- Carries the lid of a drone's granule hopper on two hinge pins, and stops it when open.
- Datum: the hopper's flat front face, midway between two M4 screws 96 mm apart; x points out of the face, z up.
- Hinge axis: x = 10.4, z = 22 mm, across the hopper. The 3 mm pins are fixed in the lid and turn in this part.
- The lid's two lugs have their outer faces 58.5 mm either side of the middle.
- Closed, the lid's skirt hangs down to z = 22, with its outer face at x = 4.5.
- The lid must open past 100° and then rest against a stop.
- Load: about 30 N upward from the lid's seal, and a lid thrown open.
- Fertiliser, rinsing; 300 a year.

Two ears on one strip keep both pin holes in line, which two loose brackets wouldn't. I cut it by laser from 1.2 mm 304 stainless and bend both ears up, so no tool is needed for 300 a year.

The strip is 120 mm wide, which puts the ears 0.3 mm outside the lugs. It ends at z = 18, 4 mm below the lid's hem. Above that height each ear steps back to 6.4 mm from the hopper, so it stays clear of the closed skirt at 4.5 mm.

The ear runs on 8 mm beyond the pin and 3.5 mm above it. That corner is the stop: the skirt swings round and meets it at about 108°. The pin holes are 3.3 mm, to turn freely in dust. The two screw holes are 4.5 mm.

The model, in OpenSCAD:

```openscad
// Hinge bracket, drawn in the drone's frame: the hopper's front face lies at x = -129 and faces -x, and the screws, the brief's z = 0, are at z = 689.

$fn = 96;
eps = 0.01;

CLEAR_4 = 4.5;  // clearance hole
NECK = [-129, 57, 104, 17, 17];
LID_Z = 711;
HINGE_X = -139.4;
HINGE_Z = LID_Z;
HINGE_PIN = 3;
BRACKET_T = 1.2;
BRACKET_HALF = 60;
BRACKET_Z = 682;
BRACKET_TOP = 707;
// the ears' outline round the pin
BRACKET_NOSE = 8;
BRACKET_RISE = 3.5;
BRACKET_HEEL = 4;
BRACKET_SCREW_Y = 48;
BRACKET_SCREW_Z = 689;

web = NECK[0];
t = BRACKET_T;

BRACKET_EAR = [
    [web - 2 * t, BRACKET_Z],
    [web - 2 * t, BRACKET_TOP],
    [HINGE_X + BRACKET_HEEL, BRACKET_TOP],
    [HINGE_X + BRACKET_HEEL, HINGE_Z + BRACKET_RISE],
    [HINGE_X - BRACKET_NOSE, HINGE_Z + BRACKET_RISE],
    [HINGE_X - BRACKET_NOSE, BRACKET_TOP],
    [HINGE_X + 2, BRACKET_Z]
];

module rounded_rectangle(width, height, radius) {
    offset(r = radius)
        square([width - 2 * radius, height - 2 * radius], center = true);
}

// The web and its two bent corners, which run just into the ears.
module web_profile() {
    difference() {
        translate([web - 10, 0]) difference() {
            rounded_rectangle(20, 2 * BRACKET_HALF, 2 * t);
            rounded_rectangle(20 - 2 * t, 2 * BRACKET_HALF - 2 * t, t);
        }
        translate([web - 2 * t - eps - 20, -1.5 * BRACKET_HALF])
            square([20, 3 * BRACKET_HALF]);
    }
}

module ear() {
    rotate([90, 0, 0])
        linear_extrude(height = t, center = true)
            polygon(BRACKET_EAR);
}

difference() {
    union() {
        translate([0, 0, BRACKET_Z])
            linear_extrude(height = BRACKET_TOP - BRACKET_Z)
                web_profile();
        for (y = [t / 2 - BRACKET_HALF, BRACKET_HALF - t / 2])
            translate([0, y, 0]) ear();
    }

    // hinge pin
    translate([HINGE_X, 0, HINGE_Z])
        rotate([90, 0, 0])
            cylinder(r = HINGE_PIN / 2 + 0.15, h = 3 * BRACKET_HALF, center = true);

    // screws
    for (y = [-BRACKET_SCREW_Y, BRACKET_SCREW_Y])
        translate([web - t, y, BRACKET_SCREW_Z])
            rotate([0, -90, 0])
                cylinder(d = CLEAR_4, h = 10, center = true);
}
```
